Until a servo motor is wired up, its power receptacle needs protection from dust and knocks in the carton and on the shelf. The barrel to be covered has a 34.9 mm outside thread and rises 19.8 mm from its flange, on which four screw heads, 5.5 mm across and 4 mm high, stand on a 31.75 mm square round the same axis. It must stay on in transport, come off by hand without a tool and not harm the thread; 10,000 a year.

A cap that pushes on is quicker than one that screws on, and soft LDPE can stretch over a thread without marking it. It is injection moulded in one piece.

The skirt's bore is 0.3 mm clear of the thread all round at the ceiling, and 0.46 mm at its mouth. Twelve slim ribs inside reach 0.15 mm under the thread's radius and do the gripping, so the force depends on the ribs and not on a tight bore. They reach their full height 4 mm below the ceiling, because the skirt cannot stretch close to it.

The ceiling is 1.3 mm thick, and the skirt thins from 1.4 mm under the rim to 1.0 mm at its mouth. The skirt is 15.2 mm long, so its end stays above the screw heads when the ceiling is near the top of the barrel. A thin rim round the top stands out about 2 mm for the fingers. The bore has about half a degree of draft.

The model, in FreeCAD:

```python
"""Power cap. Origin: the middle of its ceiling's inner face, 20.5 mm above the receptacle's flange; the skirt points to -z."""

import math
import FreeCAD as App
import Part
from FreeCAD import Vector

MOULD_DRAFT = 0.5
POWER = dict(flange=41, t=3.5, holes=31.75, thread=34.9, high=19.8, rear=31, pin=2.4, circle=19, pins=7, gasket=41.5, foot=2.5, cap=20.5)
DUST_CAP_H, DUST_CAP_T, DUST_CAP_RIM, DUST_CAP_LIP = 16.5, 1.3, 2.3, 0.8
DUST_CAP_ROOM, DUST_CAP_RIBS, DUST_CAP_GRIP, DUST_CAP_FREE = 0.3, 12, 0.15, 4  # the ribs end short of the stiff ceiling


def lean(height, angle):
    return height * math.tan(math.radians(angle))


def half_section(points):
    """A half section through corners (r, z) or (r, z, radius), to be revolved about z."""
    corners = [Vector(p[0], 0, p[1]) for p in points]
    arcs, ends = [], []
    for i, (x, z, *radius) in enumerate(points):
        corner = corners[i]
        if not radius:
            ends.append((corner, corner))
            continue
        to_last = (corners[i - 1] - corner).normalize()
        to_next = (corners[(i + 1) % len(corners)] - corner).normalize()
        half = to_last.getAngle(to_next) / 2
        setback = radius[0] / math.tan(half)
        start, end = corner + to_last * setback, corner + to_next * setback
        middle = corner + (to_last + to_next).normalize() * (radius[0] / math.sin(half) - radius[0])
        arcs.append((i, Part.Arc(start, middle, end).toShape()))
        ends.append((start, end))
    arcs = dict(arcs)
    edges = []
    for i in range(len(points)):
        if i in arcs:
            edges.append(arcs[i])
        edges.append(Part.LineSegment(ends[i][1], ends[(i + 1) % len(points)][0]).toShape())
    return Part.Face(Part.Wire(edges))


shell = POWER

r, skirt, crest = shell["thread"] / 2 + DUST_CAP_ROOM, DUST_CAP_T - DUST_CAP_H, shell["thread"] / 2 - DUST_CAP_GRIP
out, rib_r = r + DUST_CAP_T, 0.7
cap = half_section([(0, 0), (r, 0, 0.4), (r + lean(-skirt, MOULD_DRAFT + 0.1), skirt), (out - 0.1, skirt, 0.6), (out + 0.1, -1, 1.5),
                    (out + DUST_CAP_RIM, DUST_CAP_T - DUST_CAP_LIP), (out + DUST_CAP_RIM - 0.02, DUST_CAP_T, 0.3),
                    (0, DUST_CAP_T)]).revolve(Vector(0, 0, 0), Vector(0, 0, 1), 360)
rib = half_section([(0, 2 - DUST_CAP_FREE), (rib_r, -DUST_CAP_FREE), (rib_r - 0.08, skirt + 3),
                    (0, skirt + 0.5)]).revolve(Vector(0, 0, 0), Vector(0, 0, 1), 360)
rib.translate(Vector(crest + rib_r, 0, 0))
ribs = [rib.rotated(Vector(0, 0, 0), Vector(0, 0, 1), i * 360 / DUST_CAP_RIBS) for i in range(DUST_CAP_RIBS)]

result = cap.fuse(ribs).removeSplitter()
Part.show(result)
```
